Above the knee, an exoskeleton pushes the thigh from behind through a soft band. A stiff backing must spread that push from a narrow metal bracket.

From the middle of the band's rear face:
- the band's outside is flat for 18 mm each way, then curves forward at a 40 mm radius; it is 94 mm high;
- the bracket behind is flat from −20 to +27 mm and 32 mm high, with two holes 10 mm either side of the middle; nuts with 9 mm barrels clamp band, backing and bracket together;
- the bracket then bends forward at an inner radius of 36 mm, and its leg passes 63 mm to one side of the middle, 5 mm outside the band.

The hip drive pushes with 480 N: its peak 137 N m taken 285 mm below its axis. The knee drive can add to that, by an amount still to be measured. The edges must not dig in as the thigh changes shape. 200 a year.

The backing has to be stiff in the middle and give at its edges, so I cut it from 4 mm PP sheet and bend it hot over a form.

It follows the band: flat for 18 mm, then 55° round the 40 mm curve. That makes a cradle about 101.5 mm wide inside. It is 70 mm high, more than twice the bracket and less than the band, so cloth covers its edges. The corners have 14 mm radii.

Spread evenly, 480 N presses with 0.068 N/mm². A wing that stands free beyond the flat then sees 3.2 N m at its root, or 17 MPa on 70 × 4 mm; PP yields at about 30 MPa, so what the knee adds must be tested. Two 9.2 mm holes at ±10 mm take the nuts' barrels.

The wings end on the curve so that the one beside the bracket's leg can give. With 50° of curve and 16 mm straight, its end would stand only 0.1 mm from the bracket's bend, and at 480 N it would have to bend over 5 mm. Here it has 3.9 mm, for a bend of about 3 mm; the test with the knee's push must also show that it stays clear.

The part in FreeCAD (millimetres):

```python
"""Lower shell.

The origin is the middle of the band's inner face, 3 mm ahead of its rear face; x runs across, y forward and z along the height.
"""

import math
import FreeCAD as App
import Part
from FreeCAD import Vector

SHELL_T = 4
BAND_T = 3

SLEEVE_HOLE = 9.2
CUFF_NUTS = [(x, 0, SLEEVE_HOLE) for x in (-10, 10)]  # the flanges of two sleeve nuts clamp a band to its shell
LOWER_HALF = 55
FLAT = 18
BEND = 55  # its wings end on the curve, with room to give inside the bracket's bend
HIGH = 70
CORNER = 14


def course(out):
    """The line and arcs of a run, seen from above, and its two ends."""
    radius = LOWER_HALF - FLAT + out

    def at(side, angle):
        a = math.radians(angle)
        return Vector(side * (FLAT + radius * math.sin(a)), LOWER_HALF - FLAT - radius * math.cos(a), -HIGH / 2)

    left = Part.Arc(at(-1, BEND), at(-1, BEND / 2), at(-1, 0)).toShape()
    middle = Part.LineSegment(at(-1, 0), at(1, 0)).toShape()
    right = Part.Arc(at(1, 0), at(1, BEND / 2), at(1, BEND)).toShape()
    return [left, middle, right], at(-1, BEND), at(1, BEND)


inner, inner_left, inner_right = course(BAND_T)
outer, outer_left, outer_right = course(BAND_T + SHELL_T)
right_end = Part.LineSegment(outer_right, inner_right).toShape()
left_end = Part.LineSegment(inner_left, outer_left).toShape()
profile = Part.Wire([*outer, right_end, *reversed(inner), left_end])
piece = Part.Face(profile).extrude(Vector(0, 0, HIGH))

# the only edges as long as the shell is thick are those across the wing tips
tips = [e for e in piece.Edges if abs(e.Length - SHELL_T) < 1e-4]
piece = piece.makeFillet(CORNER, tips)

for x, z, d in CUFF_NUTS:
    piece = piece.cut(Part.makeCylinder(d / 2, SHELL_T, Vector(x, -BAND_T - SHELL_T, z), Vector(0, 1, 0)))

result = piece
Part.show(result)
```
